A drone's rotor arm has to be locked rigid for flight and released by a gloved hand. Design the ring that does it.

Measure along the arm from the joint face. Inboard, the frame ends in a nose with an M39 x 1.5 external thread 9.5 mm long and a shoulder 12 mm back. Outboard, the arm's root has a flange 37 mm across and 4 mm thick, then a plain 34 mm barrel up to 38 mm and a 30 mm tube. Below, a hinge lug runs inboard from the flange, within its 37 mm, through a 15.2 mm slot in the nose. The ring must pull that flange against the nose and stay on the arm when released. A 34 x 2 mm O-ring on the barrel is to keep it from working loose.

Rotor lift bends the joint with 58 N m. Rain and grit are normal. We need 600 a year.

The collar's seats are all round about one axis, so it is turned from 6061-T6, its flutes are milled, and it is anodised.

Its thread reaches 11 mm behind the joint face, 1 mm short of the frame's shoulder; eight turns clear it. A 39.4 mm relief clears the flange. The bore then closes to 34.2 mm and forms the shoulder that pulls. Bending asks for about 58 / 0.037 = 1.6 kN at one edge. The wall round the flange is the thinnest, 2.3 mm; even if it took the whole moment it would see about 20 MPa. The nose's slot breaks the thread where lift pulls hardest, but even 15 mm of the thread's round beside it would carry the 1.6 kN at about 17 MPa in shear.

The long 34.2 mm bore guides the collar on the barrel, both locked and slid back. The O-ring's groove is 37.5 mm across, which leaves 1.75 mm for the 2 mm ring: 12 % squeeze, enough for steady drag.

The outside is 44 mm with 24 shallow flutes for grip. They start beyond the flange, so they do not thin that wall.

CAD program (CadQuery, mm):

```python
"""Lock collar; z runs outboard from the joint face. Eight turns take it off the frame's nose; it stays on the arm's barrel."""

import cadquery as cq

JOINT_ALONG = 165  # the joint face, along the arm from the drone's middle
LEAD_IN = 0.5
FACE_ALONG = 153  # the frame's shoulder, counted likewise
LOCK_THREAD = 39
LOCK_BORE = 34.2
LOCK_RELIEF_D = 39.4
RING_X = 7
RING_GROOVE = (37.5, 2.65)
FLANGE_T = 4
COLLAR_D, COLLAR_FROM, COLLAR_TO, COLLAR_NOSE = 44, FACE_ALONG + 1 - JOINT_ALONG, 32, (39, 6)
FLUTES, FLUTE_D, FLUTE_DEPTH, FLUTE_L = 24, 6, 0.6, 22


def turned(profile):
    """Revolves corners (radius, place along the axis) about Z."""
    return cq.Workplane("XZ").polyline(profile).close().revolve(360, (0, 0, 0), (0, 1, 0))


FLUTE_R = COLLAR_D / 2 + FLUTE_D / 2 - FLUTE_DEPTH

(nose_d, nose_l), (groove_d, groove_w), bore = COLLAR_NOSE, RING_GROOVE, LOCK_BORE / 2
collar = turned([(LOCK_THREAD / 2, COLLAR_FROM), (COLLAR_D / 2 - LEAD_IN, COLLAR_FROM), (COLLAR_D / 2, COLLAR_FROM + LEAD_IN),
                 (COLLAR_D / 2, COLLAR_TO - nose_l), (nose_d / 2, COLLAR_TO), (bore, COLLAR_TO),
                 (bore, RING_X + groove_w), (groove_d / 2, RING_X + groove_w), (groove_d / 2, RING_X), (bore, RING_X),
                 (bore, FLANGE_T), (LOCK_RELIEF_D / 2, FLANGE_T), (LOCK_RELIEF_D / 2, 0), (LOCK_THREAD / 2, 0)])
flutes = (
    cq.Workplane("XY", origin=(0, 0, COLLAR_TO - nose_l - FLUTE_L))
    .polarArray(FLUTE_R, 0, 360, FLUTES)
    .circle(FLUTE_D / 2)
    .extrude(FLUTE_L + nose_l)
)

result = collar.cut(flutes)
```
